Six AA cells power a toy robot, and this open tray holds them side by side on its upper deck, where a child changes them from above. Cells are up to 14.5 mm in diameter and 49.5 to 50.5 mm long, and neighbours point opposite ways. On each cell's axis one end has a riveted contact with a 3 mm shank, standing 1.3 mm off the wall, and the other a conical spring of 0.6 mm wire that needs 3 to 4 mm. Five springs have a tail that runs along the wall to the next cell's contact; the sixth is riveted to the wall through its own middle, with the same 3 mm shank. The deck is 92 mm wide and free over 88 mm of length, with two holes for M4 screws 29.2 mm either side of the centre; their heads are 7.6 mm across and 2.2 mm high. A twin lead of two 1.6 mm wires leaves at the front. A hand may lean on the cells with 100 N. 20,000 a year, indoors.

The deck's width sets the pitch: six cells at 14.6 mm plus two 1.5 mm walls need 90.6 mm, and the holder is 91 mm wide. Lengthwise, 50.5 mm of cell, 1.3 mm of contact and 3.1 mm of spring give 54.9 mm inside and 58 mm outside.

It is moulded in ABS, with even walls and 0.5 degrees of draft. Cradles 34 mm long carry the cells, clear of the screw heads, and pass a hand's weight to the floor and the deck. They are cored from below to lessen sink marks, and cut away round the screws. The cores bring their thickest section from 5 mm to 3 mm, still twice the walls, so shallow marks may remain under the cells, where they do no harm.

Five small tabs hold the tailed springs against the end walls, with a 0.7 mm gap for the wire. So thin a gap would need a fragile blade in the core. A window behind each tab lets a slide form it from outside, together with the 3.1 mm contact holes. A pad lifts the one contact that has no spring tail under it. The lead leaves through a 3.4 x 1.8 mm slot.

There is no strap, so cells can fall out upside down.

A cell put in backwards must not touch both contacts, or the other five charge it until it may leak or burst. So two ribs beside each plus contact hold a flat minus end off it. They stand 2 mm off the wall, and up to 0.07 mm less at the top for draft. The contact's dished rim stands 1.7 mm off, and the shoulder of a rightly placed cell 2.3 mm, with a pip of 1 mm. A reversed cell of 50.5 mm leaves its spring 2.4 mm instead of 3.1 mm; the cone's turns fold into each other and allow it.

The springs slide in from above, so only one rib is tall. The other, on the side where the tails run, ends below the tail. The line between their tops passes 0.9 mm from the cell's axis, with the axis on the ribs' side, so the spring doesn't tip the cell onto the contact. Both ribs start above the lead's path, and a window under each lets the slides form it.

A minus end that bulges more than 0.2 mm in its middle could still touch. So each cell's place also shows a + and a −, 4 mm across, the − toward the spring. An empty place's spring stands 12 mm off the wall and would hide a sign on the 10.4 mm of floor beyond the cradles, so the signs are in the cradles, 12 mm either side of the middle. They are sunk to 0.3 mm below the floor's surface, which keeps them clear of the cells and leaves 1.2 mm of plastic.

The model, in CadQuery:

```python
"""Battery holder."""

from math import radians, tan
import cadquery as cq

HOLE = 4.3
CELL_PITCH, HOLDER_W, HOLDER_L, HOLDER_H, WALL, DRAFT = 14.6, 91, 58, 15.5, 1.5, 0.5
CELL_Z = 9.2  # the cradles lift the cells clear of the screw heads
CELL_X = [(i - 2.5) * CELL_PITCH for i in range(6)]
HOLDER_FIX = 2 * CELL_PITCH
CRADLE_L, CRADLE_H, SCREW_ROOM, CORE_W, CORE_H, CORE_SLOPE = 34, 4, 10, 5, 2.5, 35
WALL_Y = HOLDER_L / 2 - WALL - (HOLDER_H - CELL_Z) * tan(radians(DRAFT))
TAB_W, TAB_T, TAB_H, TAB_AT = 1.8, 1.2, 9.5, 5.6
WIRE = 0.6
EYELET_HEAD = 7
EYELET_HOLE = 3.1
OUTLET_X, OUTLET_Z, OUTLET = CELL_PITCH, 7, (3.4, 1.8)  # the twin lead leaves through the front wall
SIGN_W, SIGN_LINE, SIGN_DEPTH, SIGN_Y = 4, 1, 0.3, 12  # + and -, where the free springs don't hide them
RIB_W, RIB_H = 1.2, 2  # ribs hold a reversed cell's flat end off the plus contact, but let a pip reach it
RIBS = [(-4.4, 7, 14.5), (4.4, 3.5, 5.3)]  # distance from the cell's axis, foot above the lead, top; the second stays below the spring's tail

SPRINGS = [(1, -1), (2, 1), (3, -1), (4, 1), (5, -1)]
EYELETS = [(cell - 1, end) for cell, end in SPRINGS] + [(5, 1), (0, 1)]  # the last two are plus and minus


def holder_room():
    return (
        cq.Workplane("XY", origin=(0, 0, HOLDER_H))
        .rect(HOLDER_W - 2 * WALL, HOLDER_L - 2 * WALL)
        .extrude(WALL - HOLDER_H, taper=DRAFT)
        .edges("not >Z")
        .fillet(WALL / 3)
    )


def holder_openings(end, reach):
    """Eyelet holes in one end wall, a window behind each tab that holds a spring and under each rib, and the lead's outlet."""
    openings = (
        cq.Workplane("XZ", origin=(0, end * (WALL_Y - WIRE), 0))
        .pushPoints([(CELL_X[cell], CELL_Z) for cell, e in EYELETS if e == end])
        .circle(EYELET_HOLE / 2)
        .extrude(-end * reach)
    )
    windows = (
        cq.Workplane("XY", origin=(0, 0, WALL))
        .pushPoints([(CELL_X[cell] - TAB_AT, end * (WALL_Y - WIRE - 0.1 + reach / 2)) for cell, e in SPRINGS if e == end])
        .box(TAB_W, reach, TAB_H, centered=(True, True, False))
    )
    openings = openings.union(windows)
    for beside, foot, _ in RIBS:
        rib_windows = (
            cq.Workplane("XY", origin=(0, 0, WALL))
            .pushPoints([(CELL_X[cell] + beside, end * (WALL_Y - WIRE - 0.1 + reach / 2)) for cell, e in EYELETS[:-1] if e == end])
            .box(RIB_W, reach, foot - WALL, centered=(True, True, False))
        )
        openings = openings.union(rib_windows)
    if end < 0:
        outlet = (
            cq.Workplane("XZ", origin=(0, -(WALL_Y - WIRE), 0))
            .center(OUTLET_X, OUTLET_Z)
            .slot2D(*OUTLET, angle=90)
            .extrude(reach)
        )
        openings = openings.union(outlet)
    return openings


screw_room = (
    cq.Workplane("XY")
    .rarray(2 * HOLDER_FIX, 1, 2, 1)
    .box(CELL_PITCH, SCREW_ROOM, HOLDER_H)
)
cradles = cq.Workplane("XY").box(5 * CELL_PITCH, CRADLE_L, WALL + CRADLE_H, centered=(True, True, False))
# neighbouring cells touch, so each is cut on its own
for x in CELL_X:
    cell_room = cq.Workplane("XZ", origin=(x, 0, CELL_Z)).circle(CELL_PITCH / 2).extrude(CRADLE_L, both=True)
    cradles = cradles.cut(cell_room)
cradles = cradles.cut(screw_room)

tabs = (
    cq.Workplane("XY", origin=(0, 0, WALL))
    .pushPoints([(CELL_X[cell] - TAB_AT, end * (WALL_Y - WIRE - 0.1 - TAB_T / 2)) for cell, end in SPRINGS])
    .rect(TAB_W, TAB_T)
    .extrude(TAB_H + 1, taper=DRAFT)
)
# pad under the plus eyelet
pad = (
    cq.Workplane("XY", origin=(CELL_X[5], WALL_Y, WALL))
    .rect(EYELET_HEAD + 1, 2 * WIRE + 0.1)
    .extrude(TAB_H + 1, taper=DRAFT)
)

# the cradles are cored from below
long_cores = (
    cq.Workplane("XY")
    .rarray(CELL_PITCH, 1, 3, 1)
    .rect(CORE_W, CRADLE_L - WALL)
    .extrude(CORE_H, taper=CORE_SLOPE)
)
# beside the screws only the ends of the cradles are left to core
short_cores = (
    cq.Workplane("XY")
    .rarray(2 * HOLDER_FIX, (CRADLE_L + SCREW_ROOM) / 2, 2, 2)
    .rect(CORE_W, (CRADLE_L - SCREW_ROOM) / 2 - WALL)
    .extrude(CORE_H, taper=CORE_SLOPE)
)
screw_holes = (
    cq.Workplane("XY")
    .rarray(2 * HOLDER_FIX, 1, 2, 1)
    .circle(HOLE / 2)
    .extrude(HOLDER_H, both=True)
)

# a bar toward both ends of each cell's place, crossed at the plus end; sunk, so that the cells clear it
sign_bars = (
    cq.Workplane("XY", origin=(0, 0, WALL - SIGN_DEPTH))
    .rarray(CELL_PITCH, 2 * SIGN_Y, 6, 2)
    .box(SIGN_W, SIGN_LINE, CRADLE_H, centered=(True, True, False))
)
plus_bars = (
    cq.Workplane("XY", origin=(0, 0, WALL - SIGN_DEPTH))
    .pushPoints([(CELL_X[cell], end * SIGN_Y) for cell, end in EYELETS[:-1]])
    .box(SIGN_LINE, SIGN_W, CRADLE_H, centered=(True, True, False))
)

part = (
    cq.Workplane("XY", origin=(0, 0, HOLDER_H))
    .rect(HOLDER_W, HOLDER_L)
    .extrude(-HOLDER_H, taper=DRAFT)
    .cut(holder_room())
    .union(cradles)
    .union(tabs)
    .union(pad)
    .cut(long_cores)
    .cut(short_cores)
    .cut(screw_holes)
    .cut(sign_bars)
    .cut(plus_bars)
)
# two ribs beside each plus contact, rooted 0.5 mm deep in the end wall
for beside, foot, top in RIBS:
    ribs = (
        cq.Workplane("XY", origin=(0, 0, foot))
        .pushPoints([(CELL_X[cell] + beside, end * (WALL_Y - (RIB_H - 0.5) / 2)) for cell, end in EYELETS[:-1]])
        .rect(RIB_W, RIB_H + 0.5)
        .extrude(top - foot, taper=DRAFT)
    )
    part = part.union(ribs)
for end in (-1, 1):
    part = part.cut(holder_openings(end, 4))

result = part
```
